- Rear wall of a small sealed camera; it also carries the camera's insides and its mount.
- Datum: centre of the joint with the barrel; x sideways, y down, z to the rear, mm.
- Barrel: 50 square flange, 42 bore, four M3 screws from the front at x and y ±20.
- A loose sleeve inside the barrel must be pressed forward to z -2.
- Camera board: four M2 posts at x and y ±10.5, thread 3 long.
- A 2.5 mm pin, 30 long, at x 0, y 14 points forward to z -28.5 and keeps a light board from turning.
- Lead: one M8 x 1.25 gland in the middle, thread 6 long.
- Mount: a foot under the flat at y 25, with two M3 screws at x ±8, z 4.5.
- Must keep out melt water and dust.
- Ten a year.

This wall is a plate with threads on three sides, so it is milled from aluminium 6061-T6 and anodised.

It is 50 square, to match the flange, and 9 thick. The thickness comes from the mount: its M3 threads enter from below at half depth and keep 3 mm of metal on each side, but 1.85 mm where they pass under the O-ring groove.

A round pilot of 41.95, 2 high, enters the 42 bore. It centres the barrel, and its face presses the sleeve to z -2.

Round the pilot runs an O-ring groove, 2 wide and 1.15 deep. It squeezes a 1.5 mm ring by 23 %. It lies inside the four flange screws with about 3 mm of land to spare, so their threads can run right through without opening a leak into the camera.

The pilot's face has the M2 threads, 4 deep, and a reamed hole for the pin. The gland's M8 thread goes through the middle, where 11 mm of metal takes its 6 mm. This thread opens into the camera, so the gland is set with sealant.

The part in build123d (millimetres):

```python
"""Camera back. The joint with the barrel is at z = 16 here, not at 0; PILOT_Y and LED_BOARD_Y are places along z."""

import math
from typing import NamedTuple
from build123d import *

def tan(angle):
    return math.tan(math.radians(angle))


class Holes(NamedTuple):
    """A pattern of like holes. depth is that of the full diameter or the thread; sink is a countersink's diameter, recess a counterbore's diameter and depth; a flat one has no drill point."""

    name: str
    at: list
    along: tuple
    d: float
    depth: float
    kind: str = "drill"
    through: bool = False
    sink: float = 0
    recess: tuple = ()
    fine: float = 0
    flat: bool = False

    @property
    def pitch(self):
        return self.fine or COARSE[self.d]

    @property
    def core(self):
        """Diameter and depth of the drill that opens it."""
        if self.kind == "tap":
            return round(self.d - self.pitch + 0.001, 1 if self.d > 3 else 2), self.depth + 2 * self.pitch
        return (round(self.d - (0.2 if self.d <= 13 else 0.5), 1), self.depth + (1 if self.through else 0.5)) if self.kind == "ream" else (self.d, self.depth)


PX = (1, 0, 0)
PY = (0, 1, 0)
NY = (0, -1, 0)
PZ = (0, 0, 1)
SIDES = (1, -1)
COARSE = {2: 0.4, 2.5: 0.45, 3: 0.5, 4: 0.7, 5: 0.8, 6: 1, 8: 1.25}
RUN = 0.05
DOWEL_GRIP = 0.02
ORING, ORING_GROOVE, ORING_DEPTH = 1.5, 2, 1.15
CAMERA_SQUARE = 50
CAMERA_JOINT = 16
CAMERA_BACK = 25
CAMERA_CORNER = 20
CAMERA_BORE = 42
CAMERA_PILOT = 2
BACK_RING = 44
LED_BOARD_Y = -12.8
MODULE_HOLES = 10.5
BOARD_PIN = (2.5, 30)
BOARD_PIN_AT = (0, 14)


def at(point, z, x=None):
    """A place whose z points along z."""
    return Location(Plane(point, x_dir=x or (PY if abs(z[0]) > 0.5 else PX), z_dir=z))


def outline(*corners):
    """A polygon; a third number rounds that corner."""
    with BuildSketch() as flat:
        with BuildLine():
            Polyline(*[c[:2] for c in corners], close=True)
        make_face()
        for u, v, r in [c for c in corners if len(c) > 2 and c[2]]:
            fillet(flat.vertices().sort_by_distance((u, v, 0))[0], r)
    return flat.sketch


def oblong(u0, u1, v0, v1, r=0):
    return outline((u0, v0, r), (u1, v0, r), (u1, v1, r), (u0, v1, r))


def discs(d, *centres):
    with BuildSketch() as flat:
        with Locations(*centres or [(0, 0)]):
            Circle(d / 2)
    return flat.sketch


def prism(sketch, axis, start, end, mode=Mode.ADD):
    """Extrudes a sketch from start to end along x (drawn in y, z), y (drawn in x, z) or z."""
    plane, along = {"x": (Plane.YZ, PX), "y": (Plane.XZ, PY), "z": (Plane.XY, PZ)}[axis]
    extrude(Pos(Vector(along) * min(start, end)) * (plane * sketch), amount=abs(end - start), dir=along, mode=mode)


def contour(*points):
    """A half section through the z axis, from diameters and heights."""
    return Plane.XZ * outline(*[(p[0] / 2, *p[1:]) for p in points])


def bore(tool, *places):
    """Takes a revolved half section out at each place."""
    solid = Solid.revolve(tool.face(), 360, Axis.Z)
    add([place * solid for place in places], mode=Mode.SUBTRACT)


def drill(*patterns):
    for h in patterns:
        mouth = [(h.recess[0], 0), h.recess, (h.d, h.recess[1])] if h.recess else [(h.sink, 0), (h.d, (h.sink - h.d) / 2)] if h.sink else [(h.d, 0)]
        core, floor = h.core
        pilot = [(core, h.depth), (core, floor)] if h.kind != "drill" else []
        end = [(0, h.depth)] if h.through else [*pilot, (0, floor + (0 if h.flat else core / 2 / tan(59)))]
        bore(contour((0, 0), *mouth, (h.d, h.depth), *end), *[at(point, h.along) for point in h.at])


def ring_groove(d, centre=(0, 0)):
    """The face groove of an O-ring with that bore."""
    return discs(d + ORING + ORING_GROOVE, centre) - discs(d + ORING - ORING_GROOVE, centre)


CAMERA_STAND = [(side * 8, (CAMERA_JOINT + CAMERA_BACK) / 2) for side in SIDES]
PILOT_Y = CAMERA_JOINT - CAMERA_PILOT
CAMERA_CORNERS = [(x * CAMERA_CORNER, y * CAMERA_CORNER) for x in SIDES for y in SIDES]
MODULE_CORNERS = [(x * MODULE_HOLES, y * MODULE_HOLES) for x in SIDES for y in SIDES]
CAMERA_BACK_HOLES = {
    "barrel": Holes("barrel screws", [(*p, CAMERA_JOINT) for p in CAMERA_CORNERS], PZ, 3, CAMERA_BACK - CAMERA_JOINT, "tap", True),
    "module": Holes("module posts", [(*p, PILOT_Y) for p in MODULE_CORNERS], PZ, 2, 4, "tap"),
    "pin": Holes("pin that clocks the LED board", [(*BOARD_PIN_AT, PILOT_Y)], PZ, BOARD_PIN[0] - DOWEL_GRIP, LED_BOARD_Y + BOARD_PIN[1] - PILOT_Y + 0.3, "ream"),
    "gland": Holes("lead gland", [(0, 0, PILOT_Y)], PZ, 8, CAMERA_BACK - PILOT_Y, "tap", True),
    "foot": Holes("foot screws", [(x, CAMERA_SQUARE / 2, z) for x, z in CAMERA_STAND], NY, 3, 9, "tap"),
}


def camera_square():
    half = CAMERA_SQUARE / 2
    return oblong(-half, half, -half, half, 1)


with BuildPart() as back:
    prism(camera_square(), "z", CAMERA_JOINT, CAMERA_BACK)
    prism(discs(CAMERA_BORE - RUN), "z", PILOT_Y, CAMERA_JOINT)
    prism(ring_groove(BACK_RING), "z", CAMERA_JOINT, CAMERA_JOINT + ORING_DEPTH, Mode.SUBTRACT)
    drill(*CAMERA_BACK_HOLES.values())

result = back.part
```
